- Forms the straight length of a robot lamp's forearm.
- Datum: the elbow axis; x runs along the forearm.
- Elbow end: stop face at x = 19, two cheeks 20 mm apart, each with 5.5 mm holes at x = 31 and 46.
- Wrist end: stop face at x = 161, two cheeks 20.3 mm apart, with 5.5 mm holes at x = 140.5 and 155.5.
- M5 screws enter from both sides; the joints must come apart for repair.
- A 4.7 mm cable runs from the elbow end to x = 114.5 and must be protected, yet can be laid in from the side.
- Load: 8.2 N m bending at the elbow end if the arm is blocked; 4.1 N m twist.
- Dry room, visible part, 20 a year.

Screw threads on two sides and a channel for the cable are what slotted 20 × 20 mm profile already has, so nothing needs machining but the ends. It is sawn square from black-anodised 6063-T6 stock, 142 mm long, to fit between the stop faces.

The slots take M5 nuts at any place, so the hole positions in the cheeks need no match in the bar. The slot's mouth is 5.2 mm wide and the slot 6.3 mm deep; the 4.7 mm cable is laid in from the side and lies below the surface.

Strength is ample. The four solid corners alone, 4.8 mm square and 7.6 mm off centre, give about 5500 mm⁴. At 8.2 N m the stress is 8200 × 10 / 5500 = 15 MPa.

CAD program (CadQuery, mm):

```python
"""Forearm bar, built along z: z = 0 is its elbow end, at x = 19 from the elbow axis."""

import cadquery as cq

BAR, BAR_CORNER, BAR_CORE = 20, 1, 4.2
SLOT_OPEN, SLOT_LIP, SLOT_WIDE, SLOT_SIDE, SLOT_DEEP, SLOT_FLOOR = 5.2, 1.8, 10.4, 3.7, 6.3, 5.2
BAR_START = 19
FORE_BAR_END = 161

length = FORE_BAR_END - BAR_START

h = BAR / 2
half_slot = [
    (h, SLOT_OPEN / 2),
    (h - SLOT_LIP, SLOT_OPEN / 2),
    (h - SLOT_LIP, SLOT_WIDE / 2),
    (h - SLOT_SIDE, SLOT_WIDE / 2),
    (h - SLOT_DEEP, SLOT_FLOOR / 2),
]
slot = (
    cq.Workplane("XY")
    .polyline([(x, -y) for x, y in half_slot] + half_slot[::-1])
    .close()
    .extrude(length)
)

profile = (
    cq.Workplane("XY")
    .rect(BAR, BAR)
    .extrude(length)
    .edges("|Z")
    .fillet(BAR_CORNER)
    .faces(">Z")
    .workplane()
    .hole(BAR_CORE)
)
for angle in (0, 90, 180, 270):
    profile = profile.cut(slot.rotate((0, 0, 0), (0, 0, 1), angle))

result = profile
```
